Where a robot's upper arm turns on its shoulder, a rubber V-ring keeps the wash water out. It sits on the shoulder's spigot of 476 mm, and its lip presses sideways against the arm at diameters of 486 to 491. The arm is a painted aluminium casting, and the lip would soon wear through the paint, so it needs a proper surface to run on.

The arm's round face there is 501 across. Between it and the face behind the V-ring the gap is 15 mm, and the V-ring works at a fitted width of 13 to 14. The joint swings 120 degrees each way at up to 150 degrees/s, wet and with cleaning agents. No screw head may stand in the lip's way. One per robot, 100 robots a year.

A lip that rubs at 0.245 m x 2.6 rad/s = 0.64 m/s in wash water wants a hard, smooth surface that does not rust. A flat ring of 304, laser-cut from sheet and polished, gives that.

The ring is 1.5 thick and leaves the V-ring 13.5 mm, in the middle of its range. It runs from 476 to 498 diameter. The lip then has 5 mm of track inside it and 3.5 outside, and the ring ends just within the arm's edge.

It is glued on, so there are no holes and the lip meets no step. Both rims are broken by 0.3, which keeps them from cutting the rubber when the arm is hung.

CAD program (build123d, mm):

```python
"""Shoulder seal track."""

from typing import Callable, NamedTuple
from build123d import *

class Seat(NamedTuple):
    """A round machined face at height z, from radius inner to r, open for rise toward the side way, with a lead-in at its mouth."""
    at: Location
    r: float
    z: float
    way: int
    rise: float
    inner: float = 0
    lead: float = 0


class Rim(NamedTuple):
    """A broken edge of radius r, on a face at height z that looks toward the side way; side is 1 round the outside and -1 round a bore."""
    at: Location
    r: float
    z: float
    way: int
    side: int = 1


class Verge(NamedTuple):
    """A broken edge round a face of any outline. The frame's z looks out of the face; sketch(by) is the outline, drawn in by so much."""
    at: Location
    sketch: Callable


HERE = Location()
FLIP = Rot(180, 0, 0)
EDGE_BREAK, DRESSED = 0.5, 0.3  # off the cut edges that a hand meets: milled, and with the flap wheel
TRACK = 1.5
WASH_SEALS = {1: (214, 14), 2: (238, 15), 3: (165, 15), 4: (139, 14), 5: (66, 9), 6: (52, 6)}  # seat radius, width


def outline(points, plane=Plane.XY):
    """A polygon; a third number rounds that corner."""
    face = Face(Wire.make_polygon([(p[0], p[1], 0) for p in points]))
    for u, v, r in (p for p in points if len(p) == 3):
        face = face.fillet_2d(r, [face.vertices().sort_by_distance((u, v, 0))[0]])
    return plane * face


def turned(profile, at=HERE, mode=Mode.ADD):
    """Revolves a half section (r, z) about the frame's z."""
    revolve(at * outline(profile, Plane.XZ), Axis(at.position, Plane(at).z_dir), mode=mode)


def raised(sketch, z0, z1, at=HERE, mode=Mode.ADD):
    """Extrudes sketches drawn in XY from z0 to z1 of the frame."""
    sketches = sketch if isinstance(sketch, list) else [sketch]
    extrude([at * Pos(0, 0, z0) * s for s in sketches], z1 - z0, dir=Plane(at).z_dir, mode=mode)


def disc(r, centre=(0, 0)):
    return Pos(*centre) * Face(Wire.make_circle(r))


def pilot_drill(h):
    """Diameter and full depth of the drill that goes before a tap or reamer."""
    if h.kind.startswith("tapped"):
        return round(h.d - h.pitch - 0.01, 1) if h.d != 8 else 6.8, h.depth + 2 * h.pitch
    if h.kind.startswith("reamed"):
        return round(h.d) - (0.2 if h.d <= 13 else 0.5), h.depth + 0.5 * (h.kind == "reamed")
    return h.d, h.depth


def machined(*features):
    """Cuts seats, holes and edge breaks."""
    for f in features:
        if isinstance(f, Verge):
            kept = Solid.make_loft([(Pos(0, 0, z) * f.sketch(EDGE_BREAK + z)).outer_wire() for z in (-3, 1)], ruled=True)
            add(f.at * (Solid.extrude(Pos(0, 0, -2.5) * f.sketch(-1.5), (0, 0, 3)) - kept), mode=Mode.SUBTRACT)
            continue
        if isinstance(f, Rim):
            turned([(f.r + f.side * out, f.z + f.way * h) for out, h in ((-1 - EDGE_BREAK, 1), (1, 1), (1, -1 - EDGE_BREAK))], f.at, Mode.SUBTRACT)
            continue
        if isinstance(f, Seat):
            mouth = [(f.r, f.rise - f.lead), (f.r + f.lead, f.rise)] if f.lead else [(f.r, f.rise)]
            turned([(r, f.z + f.way * h) for r, h in [(f.inner, 0), (f.r, 0), *mouth, (f.inner, f.rise)]], f.at, Mode.SUBTRACT)
            continue
        core, deep = pilot_drill(f)
        profile = [(0, f.rise), (f.sink / 2, f.rise), (f.sink / 2, 0)] if f.sink else [(0, 0)]
        profile += [(f.d / 2, 0), (f.d / 2, -f.depth)]
        profile += [(core / 2, -f.depth), (core / 2, -deep), (0, -deep - 0.3 * core)] if "through" not in f.kind else [(0, -f.depth)]
        hole = Solid.revolve(outline(profile, Plane.XZ), 360, Axis.Z)
        add([at * hole for at in mouths(f)], mode=Mode.SUBTRACT)


def mouths(h, lift=0):
    """A place at each hole's mouth, z out of the hole."""
    return [h.at * Pos(u, v, h.z + h.way * lift) * (HERE if h.way > 0 else FLIP) for u, v in h.points]


def flat(sketch, thick, *features, windows=()):
    with BuildPart() as piece:
        raised(sketch, 0, thick)
        if windows:
            raised(list(windows), 0, thick, mode=Mode.SUBTRACT)
        machined(*features)
    return piece.part


def seal_track(n):
    r = WASH_SEALS[n][0]
    return flat(disc(r + 11), TRACK, windows=[disc(r)])


blank = seal_track(2)

with BuildPart() as piece:
    add(blank)
    levels = piece.faces().filter_by(Plane.XY).sort_by(Axis.Z)
    chamfer([e for face in (levels[0], levels[-1]) for wire in face.wires() if wire.length > 100 for e in wire.edges()], DRESSED)

result = piece.part
```
